Two toothed bars span a laboratory instrument from rail to rail. A powered traverse hangs on them and drives itself along. Heights are from the bar's axis.

- Rails: inner faces 505 mm apart. The bar seats on the left one only; it must not set their spacing.
- Ends: 8 mm bores in blocks behind 1.5 mm of rail wall. An M4 set screw rises from below, 12.5 mm behind each rail's face.
- Pinion: module 1, 24 teeth, 20°, 8 mm wide, axis at +17.1, running from 234 mm left to 148 mm right of the middle.
- Sliding grooves, 12.1 mm across, bear on the sides below +3.3.
- Load at mid-span: 18 N of traverse and 50 N of a leaning hand.
- Splashes of buffer. 800 a year.

The bar must guide and drive at once, so it is round, 12 mm across, with teeth cut only into its top. Their roots lie 3.75 mm above the axis, so the flanks below 3.3 mm stay plain for the grooves.

At the roots the section modulus is 122 mm³. The moment of 68 × 505/4 = 8,600 N mm gives 70 MPa, well under yield for stainless 303. The hand alone bends the bar by about 1.1 mm, and it springs back.

It is 504 mm between shoulders, which leaves 1 mm at the right rail. The spigots are 18 mm long, with flats on the last 10 mm for the set screws. Teeth run nearly the whole length and lie alike to both shoulders, so the bar can go in either way round.

It starts as ground bar, which already has the sliding surface; then spigots are turned, flats milled and teeth cut.

The model, in CadQuery:

```python
"""Rack. A round rack along x, teeth up, with a flatted spigot at each end. The teeth lie alike to both shoulders, so that either may be the one that seats."""

import math
import cadquery as cq

LEAD_IN = 0.5
POST_X = 265
RAIL_W = 25
MODULE, PRESSURE_ANGLE, BACKLASH = 1, 20, 0.1
RACK_D = 12
RACK_GAPS = 159
RAIL_GAP, RACK_FLOAT = 2 * POST_X - RAIL_W, 1  # both racks seat on the left rail, which sets their teeth in phase, and stand off the right one
RACK_L = RAIL_GAP - RACK_FLOAT
SPIGOT_D, SPIGOT_L, SPIGOT_FLAT, SPIGOT_FLAT_L = 8, 18, 3.2, 10

end, pitch, flank = RACK_L / 2, math.pi * MODULE, math.tan(math.radians(PRESSURE_ANGLE))
line, half = RACK_D / 2 - MODULE, (pitch / 2 + BACKLASH) / 2
gaps = [(pitch * (k - RACK_GAPS // 2) + side * (half + flank * h * MODULE), line + h * MODULE) for k in range(RACK_GAPS) for side, h in ((-1, 1.2), (-1, -1.25), (1, -1.25), (1, 1.2))]

spigots = (
    cq.Workplane("YZ", origin=(-end - SPIGOT_L, 0, 0))
    .circle((SPIGOT_D - 0.04) / 2)
    .extrude(RACK_L + 2 * SPIGOT_L)
    .edges("%CIRCLE")
    .chamfer(LEAD_IN)
)
body = cq.Workplane("YZ", origin=(-end, 0, 0)).circle(RACK_D / 2).extrude(RACK_L)

flat_x = end + SPIGOT_L - SPIGOT_FLAT_L / 2
flats = (
    cq.Workplane("XY", origin=(0, 0, -SPIGOT_D))
    .pushPoints([(-flat_x, 0), (flat_x, 0)])
    .rect(SPIGOT_FLAT_L, SPIGOT_D)
    .extrude(SPIGOT_D - SPIGOT_FLAT)
)
teeth = (
    cq.Workplane("XZ", origin=(0, RACK_D, 0))
    .polyline(gaps + [(gaps[-1][0], RACK_D), (gaps[0][0], RACK_D)])
    .close()
    .extrude(2 * RACK_D)
)

result = spigots.union(body).cut(flats).cut(teeth, clean=False)
```
